When a spraying robot is dead, someone must be able to push it. This hand-pulled pin locks the outer ring of the left wheels' gears, and frees it. 3,000 a year.

Datum: the pin's axis, with z = 0 on the drive's front face, z pointing out.
- Hardened guide bush: bore 6.4, z = −3.2 to −13.2.
- Gear ring: surface at z = −14, with six 7 mm holes, 5.5 deep.
- Collar: 13.5 across, pressed on the rod at z = 0 to 2. The spring holds it against the drive's face, and the spring guide stops it after 5.5 mm of pull.
- Spring guide: bore 6.6, up to z = 18.5. A horn beside it reaches z = 32, where it stands 5.5 to 7.6 mm from the axis. The pulled pin is turned a quarter to rest there.
- Pull: 5.5 mm, against 12 to 22 N, with a gloved hand.
- The wheel's rim runs 31 mm to the outboard side.

The ring turns with up to 78 N·m at 46 mm from the wheel's axis. Mud and spray reach the handle.

A single bent rod is both lock and handle, so the handle can't come loose. It is 6.35 mm stainless 420, bent twice at a radius of 9.5 mm and then hardened to 46 HRC. The vacuum furnace leaves it bright and to size for the bush.

The tip reaches z = −18.5, so it enters the ring by 4.5 mm and stays 1 mm off the hole's floor. Pulled 5.5 mm, it stands 1 mm clear of the ring. The ring pushes with 78 / 0.046 = 1.7 kN, which is 54 MPa of shear in the rod.

Both ends have a 0.8 mm chamfer. At the tip it leads the pin into a hole as the ring creeps round.

Outside the guide the rod steps 28 mm inboard, then turns up to a handle that ends 65 mm above the axis. Stepped outboard, it would touch the rim.

CAD program (CadQuery, mm):

```python
"""Left freewheel pin."""

import cadquery as cq

PIN_D = 6.35
PIN_REACH, PIN_STEM, PIN_BEND, PIN_JOG, PIN_HANDLE = 18.5, 22, 9.5, 28, 65
PIN_CHAMFER = 0.8


def bent(points, radius):
    """The centre line of a tube through its corner points."""
    return cq.Wire.makePolygon([cq.Vector(*p) for p in points]).fillet(radius)


def pin_points(side):
    high = PIN_STEM + PIN_BEND
    return [(0, 0, -PIN_REACH), (0, 0, high), (-side * PIN_JOG, 0, high), (-side * PIN_JOG, PIN_HANDLE, high)]


side = 1

result = (
    cq.Workplane("XY", origin=(0, 0, -PIN_REACH))
    .circle(PIN_D / 2)
    .sweep(bent(pin_points(side), PIN_BEND))
    .faces("%PLANE")
    .edges()
    .chamfer(PIN_CHAMFER)
)
```
